The live parts of a servo motor's stator must be insulated from its housing, and their 43 W of copper loss must reach the frame. Distances are behind the mounting face.

- Steel ring with twelve open slots: 31.5 to 90.5 mm, bore 37.5 mm. A rotor turns inside.
- Frame bore: 69 mm ahead of 31.5 mm, 70 mm behind it.
- Coils: 24.4 to 97.6 mm, reaching furthest at their outer edge.
- Connection board: 68.4 mm outside, 39 mm inside, from 98 to 99.6 mm. Its terminals end at 100.2 mm. Three sleeved leads rise from it to the rear.
- Front flange: spigot in the frame's bore to 23 mm; bearing hub, 53 mm across, to 24 mm.
- Rear bracket: bearing hub, 41 mm across, from 101 mm; spigot in the frame's bore from 107 mm.
- Insulators: 24 of plastic, one on each end of every tooth, reaching out to 24 and 98 mm. Phase papers: six, in every second slot, from 25 to 97 mm.
- Power lead's rubber bush: 8 mm across, through the frame's wall at 103 mm, its end 0.5 mm inside the bore. It is fitted before the resin is poured.

200 V, about 110 °C, 30,000 a year.

The board clears the frame by only (70 - 68.4) / 2 = 0.8 mm, so I do not rely on air. Filled epoxy is poured under vacuum into the upright frame, where it can reach between coils and under the board. It replaces air, a poor conductor, on the heat's way to the frame. A mandrel forms the bore at 37.5 mm, flush with the teeth, and keeps the spigot seats clean. Inner walls 1.1 mm thick on the insulators would foul it, standing 18.75 - 18.65 = 0.1 mm into that bore. I ask the insulator's designer to thin them to 0.9 mm, on the bore's side; this must be done before any stator is poured. The resin is drawn to suit: they then clear the mandrel by 18.85 - 18.75 = 0.1 mm, which the resin fills.

Both ends are stepped, because the bearing hubs come close. At the front the resin begins at 23.4 mm, but at 24.5 mm inside 55 mm diameter. A flat end at 23.4 mm would run into the hub; one at 24.5 mm would leave the coils' outer edges bare.

At the rear it ends at 101.2 mm, 1 mm over the terminals. Inside 43 mm diameter it stops at 100.5 mm, which still covers the board by 0.9 mm and clears the hub by 0.5 mm.

The model, in CadQuery:

```python
"""Stator resin. Encases the coils' ends, terminals and board, and closes the slots' mouths; what fills the slots behind them and soaks in between the turns is left out"""

import math
import cadquery as cq

DRAFT = 1
LEAD_IN = 0.5
BODY = 77
FRAME_BORE = 70
FRONT_BORE = 69
TEETH = 12
WIRE_D = 0.9
STACK_L = 59
STACK_AT = 31.5
STATOR_BORE = 37.5
TOOTH_W = 4.8
TIP_X = 19.5
YOKE_X = 31.3
SLOT_MOUTH = 2.2
PEG_X = 32.4
PEG_D = 1.4
PEG_L = 2
SADDLE_H, SADDLE_R, LINING_T, COIL_GAP = 1.6, 1.2, 0.25, 0.2
INNER_WALL, OUTER_WALL, CHEEK, BOARD_POST = (0.9, 9, 4.5), (2.4, 14.4, 4), (0.8, 16.3, 4), (2.4, 4.6, 7.5)  # the inner wall clears the mandrel by 0.1
TERMINAL_XY, TERMINAL_T, TERMINAL_L, TERMINAL_SEAT, TERMINAL_FIT = (32.25, 3.6), 0.8, 8.7, 3, 0.08
PRONG_W, FORK_AT, FORK_END = 1.2, 3.5, 5.3
TERMINAL_W, FORK_X = 2 * PRONG_W + WIRE_D, (PRONG_W + WIRE_D) / 2
PAPER, PAPER_R = (12.5, 72, 0.25), 26
COIL_IN, COIL_OUT, EYE_W = TIP_X + LINING_T, YOKE_X - LINING_T, TOOTH_W + 2 * LINING_T
HALF_TOOTH = math.radians(180 / TEETH)
TIP_W = STATOR_BORE * math.sin(HALF_TOOTH) - SLOT_MOUTH
STACK_END, STACK_MID = STACK_AT + STACK_L, STACK_AT + STACK_L / 2
BOARD_T = 1.6
RING_OD = 68.4
RING_ID = 39
RING_AT = STACK_END + BOARD_POST[2]
LEAD_PAD_R, FIRST_TOOTH = 28.2, {"U": 0, "V": 8, "W": 4}
RESIN_AT, RESIN_END, RESIN_STEPS, LEAD_WELL = 23.4, 101.2, ((55, 24.5), (43, 100.5)), 3  # the steps clear the bearing hubs
OUTLET_AT = 103
LEAD_HOLE = 8
BUSH_NECK = 4


def shift(x=0, y=0, z=0):
    return cq.Location(cq.Vector(x, y, z))


def turn(axis, angle):
    return cq.Location(cq.Vector(0, 0, 0), cq.Vector(*axis), angle)


TOOTH_PLACES = [turn((0, 0, 1), 360 * k / TEETH) for k in range(TEETH)]
TERMINAL_PLACES = [cq.Location(cq.Plane(origin=(TERMINAL_XY[0], side * TERMINAL_XY[1], 0), xDir=(0, side, 0), normal=(side, 0, 0)))
                   * shift(y=OUTER_WALL[2] - TERMINAL_SEAT) for side in (-1, 1)]
PIN_PLACES = [shift(z=STACK_END) * tooth * p for tooth in TOOTH_PLACES for p in TERMINAL_PLACES]
INSULATOR_PLACES = [shift(z=STACK_MID) * p * turn((1, 0, 0), a) * shift(z=STACK_L / 2) for p in TOOTH_PLACES for a in (0, 180)]
PAPER_PLACES = [p * turn((0, 0, 1), 180 / TEETH) * shift(PAPER_R, 0, STACK_MID) * turn((1, 0, 0), 90) for p in TOOTH_PLACES[1::2]]
LEAD_PLACES = [TOOTH_PLACES[k] * cq.Location(cq.Vector(TERMINAL_XY[0], -TERMINAL_XY[1], 0).normalized() * LEAD_PAD_R)
               for k in FIRST_TOOTH.values()]


def placed(piece, places):
    """Copies of a piece, one at each place."""
    return cq.Workplane("XY").newObject([piece.val().moved(p) for p in places])


def turned(*corners):
    """A solid of revolution from (diameter, z) corners."""
    return (cq.Workplane("XZ").polyline([(d / 2, z) for d, z in corners]).close()
            .revolve(360, (0, 0, 0), (0, 1, 0)))


def ring(outside, bore, length):
    return turned((bore, 0), (outside, 0), (outside, length), (bore, length))


def make_insulator():
    """Stands as far proud of the steel as the slot's epoxy lining."""
    insulator = (cq.Workplane("XY", origin=((COIL_IN + COIL_OUT) / 2, 0, 0))
                 .box(COIL_OUT - COIL_IN + 1, EYE_W, SADDLE_H, centered=(True, True, False))
                 .edges("|X and >Z").fillet(SADDLE_R))
    for face, side, (thick, width, height) in ((COIL_IN, -1, INNER_WALL), *[(COIL_OUT, 1, w) for w in (OUTER_WALL, CHEEK, BOARD_POST)]):
        wall = (cq.Workplane("XY", origin=(face + side * thick / 2, 0, 0))
                .rect(thick, width).extrude(height, taper=DRAFT))
        insulator = insulator.union(wall)
    peg = cq.Workplane("XY", origin=(PEG_X, 0, 0)).circle(PEG_D / 2).extrude(-PEG_L)
    seat = cq.Workplane("XY").box(TERMINAL_W - TERMINAL_FIT, TERMINAL_SEAT, TERMINAL_T - TERMINAL_FIT / 4)
    return insulator.union(peg).cut(placed(seat, [p * shift(FORK_X, TERMINAL_SEAT / 2) for p in TERMINAL_PLACES]))


def terminal_outline():
    """A foot to press in, a fork for the wire, and a pointed pin for the board."""
    pin, prong, edge = PRONG_W / 2, PRONG_W / 2 + WIRE_D, TERMINAL_W - PRONG_W / 2
    return [(-pin, LEAD_IN), (0.3 - pin, 0), (edge - 0.3, 0), (edge, LEAD_IN), (edge, FORK_END), (prong, FORK_END), (prong, FORK_AT),
            (pin, FORK_AT), (pin, TERMINAL_L - 0.7), (0.2, TERMINAL_L), (-0.2, TERMINAL_L), (-pin, TERMINAL_L - 0.7)]


def make_terminal_pin():
    return cq.Workplane("XY").polyline(terminal_outline()).close().extrude(TERMINAL_T / 2, both=True)


def rounded_rect(width, height, radius):
    return cq.Sketch().rect(width, height).vertices().fillet(radius).reset()


def make_coil():
    length = STACK_L + 2 * SADDLE_H
    sections = []
    for x in (COIL_IN, COIL_OUT):
        build = x * math.tan(HALF_TOOTH) - COIL_GAP - EYE_W / 2
        section = rounded_rect(EYE_W + 2 * build, length + 2 * build, SADDLE_R + build)
        sections.append(section.moved(shift(z=x)))
    eye = cq.Workplane("YZ").placeSketch(rounded_rect(EYE_W, length, SADDLE_R)).extrude(YOKE_X)
    wire_end = cq.Workplane("XY").box(WIRE_D, WIRE_D, 2 * (TERMINAL_XY[0] - COIL_OUT))
    end_places = [shift(z=STACK_L / 2) * p * shift(FORK_X, FORK_AT + WIRE_D / 2) for p in TERMINAL_PLACES]
    return (cq.Workplane("YZ").placeSketch(*sections).loft(ruled=True)
            .cut(eye)
            .union(placed(wire_end, end_places)))  # the wire's ends, squeezed in the forks


def make_phase_paper():
    return cq.Workplane("XY").box(*PAPER)


(front_d, front_z), (rear_d, rear_z) = RESIN_STEPS
resin = turned((STATOR_BORE, front_z), (front_d, front_z), (front_d + 1, RESIN_AT), (FRONT_BORE, RESIN_AT), (FRONT_BORE, STACK_MID),
               (FRAME_BORE, STACK_MID), (FRAME_BORE, RESIN_END), (rear_d + 1, RESIN_END), (rear_d, rear_z), (STATOR_BORE, rear_z))

core = (cq.Workplane("XY", origin=(0, 0, STACK_AT))
        .polygon(TEETH, 2 * TIP_X / math.cos(HALF_TOOTH))
        .extrude(STACK_L)
        .rotate((0, 0, 0), (0, 0, 1), 180 / TEETH))
tips = (cq.Workplane("XY", origin=(0, 0, STACK_AT))
        .polarArray(TIP_X, 0, 360, TEETH)
        .rect(TOOTH_W, TIP_W)
        .extrude(STACK_L))
stack = (cq.Workplane("XY", origin=(0, 0, STACK_AT))
         .circle(FRAME_BORE)
         .extrude(STACK_L)
         .cut(core)
         .union(tips))
resin = resin.cut(stack)

for piece, places in ((make_coil(), [shift(z=STACK_MID) * p for p in TOOTH_PLACES]), (make_insulator(), INSULATOR_PLACES),
                      (make_terminal_pin(), PIN_PLACES), (make_phase_paper(), PAPER_PLACES),
                      (ring(RING_OD, RING_ID, BOARD_T), [shift(z=RING_AT)])):
    resin = resin.cut(placed(piece, places))

lead_well = cq.Workplane("XY").circle(LEAD_WELL / 2).extrude(BODY)
resin = resin.cut(placed(lead_well, [shift(z=RING_AT) * p for p in LEAD_PLACES]))  # where the sleeved cores stand in it
resin = resin.cut(cq.Workplane("XZ", origin=(0, BODY / 2, OUTLET_AT)).circle(LEAD_HOLE / 2).extrude(BUSH_NECK))

result = cq.Workplane(obj=max(resin.solids().vals(), key=lambda s: s.Volume()))
```
